Operators in gloves pull a sprung locking pin back by 4 mm to turn a robot's gripper, and this is what they hold. The pin's shoulder, 3.7 mm in diameter, is the datum and stands 0.3 mm behind the flat back of the arm's root; behind it the pin has an M3 thread and ends at 8.7 mm. The spring pulls with up to about 7 N. The nearest screw head leaves 14 mm of radius free, the robot works in rain and dirt, and we need 400 a year.

Seven newtons is a light pull, so what matters is grip, not strength. I turn the knob from 6061-T6 and anodise it.

The gripping disc is 14 mm across, which takes half the free radius, and 6.8 mm thick. It sits on a neck of 7 mm diameter and 3 mm length, so even at rest there is a gap of 3.3 mm between disc and arm. Gloved fingers hold the disc by its rim, hook its edge there and pull straight back. Both rims are broken so that they don't cut into the glove.

The M3 thread runs right through, and the knob is screwed on until its face meets the pin's shoulder, which makes it tight without a second nut. At 9.8 mm the knob is 1.1 mm longer than the pin behind the shoulder, so the pin's end stays covered.

The model, in build123d:

```python
"""Roll knob."""

import math
from build123d import *

def outline(*corners):
    """A face from corners (x, y) or (x, y, radius)."""
    points, bends = [Vector(c[0], c[1]) for c in corners], []
    for k, corner in enumerate(corners):
        p, r = points[k], corner[2] if len(corner) > 2 else 0
        a, b = (points[k - 1] - p).normalized(), (points[(k + 1) % len(points)] - p).normalized()
        half = math.acos(a.dot(b)) / 2
        bends.append((p + a * (r / math.tan(half)), p + (a + b).normalized() * (r / math.sin(half) - r), p + b * (r / math.tan(half))) if r else (p, p, p))
    edges = []
    for (start, middle, end), following in zip(bends, bends[1:] + bends[:1]):
        if (end - start).length > 1e-6:
            edges.append(Edge.make_three_point_arc(start, middle, end))
        if (following[0] - end).length > 1e-6:
            edges.append(Edge.make_line(end, following[0]))
    face = Face(Wire(edges))
    return face if face.normal_at().Z > 0 else -face


def turned(*profile):
    """Revolves corners (diameter, z) or (diameter, z, radius) about Z."""
    revolve(Plane.XZ * outline(*((c[0] / 2, *c[1:]) for c in profile)), Axis.Z)


with BuildPart() as knob:
    turned((3, 0), (7, 0), (7, 3), (13, 3), (14, 3.5), (14, 9), (12.4, 9.8), (3, 9.8))  # M3

result = knob.part
```
